- The bell-shaped plastic skirt of a robot is split into a front and a rear half. This part ties them together near the foot of each side seam, from inside.
- Datum: the seam line. The halves stand 0.3 mm apart there.
- Each wall is 3 mm thick and has one 4.5 mm hole, 14 mm from the seam.
- The inside of the wall is hollow, with a radius of about 256 mm.
- The rear half comes off for service. Nobody can reach behind the seam while it is being closed.
- Worst load: a visitor pushes one half inward with 70 N beside the seam.
- Two per robot, 2,000 a year.

Since no hand reaches the inside, a loose nut is out: the threads must be in the part. It stays on the front half, and the rear half is screwed to it from outside.

A flat laser-cut plate does this, 40 × 14 mm with 3 mm corners and two M4 threads 28 mm apart. It needn't be bent to the skirt. Over its half length of 20 mm the wall curves away by 20² / (2 × 256) = 0.8 mm, so the plate bears at its ends and bridges the seam.

The thickness comes from the push. If one screw holds the plate alone, the other half presses on the plate's far end, 14 + 20 = 34 mm away, and 70 N there makes 2,380 N mm. Beside the hole 10 mm of width is left, so 3 mm of 5052-H32 sees 2,380 / 15 = 159 MPa, under its yield of about 190. At 2 mm it would be 357 MPa, and the thread would have fewer than three turns.

The model, in build123d:

```python
"""Seam plate."""

import math
from build123d import *

CUT = Mode.SUBTRACT
SEAM_PLATE = (40, 14, 3)
SEAM_SCREWS = (-14, 14)


def peg(d, z0, z1, x=0, y=0, draft=0):
    """A round of diameter d at z0; it widens toward z1 by the draft angle."""
    plane, h = Plane((x, y, z0), x_dir=(1, 0, 0), z_dir=(0, 0, z1 - z0)), abs(z1 - z0)
    return Solid.make_cone(d / 2, d / 2 + h * math.tan(math.radians(draft)), h, plane) if draft else Solid.make_cylinder(d / 2, h, plane)


def holes(d, places, z0=-50, z1=50):
    return [peg(d, z0, z1, x, y) for x, y in places]


w, h, t = SEAM_PLATE
with BuildPart() as p:
    with BuildSketch():
        RectangleRounded(w, h, 3)
    extrude(amount=-t)
    add(holes(4, [(x, 0) for x in SEAM_SCREWS]), mode=CUT)

result = p.part
```
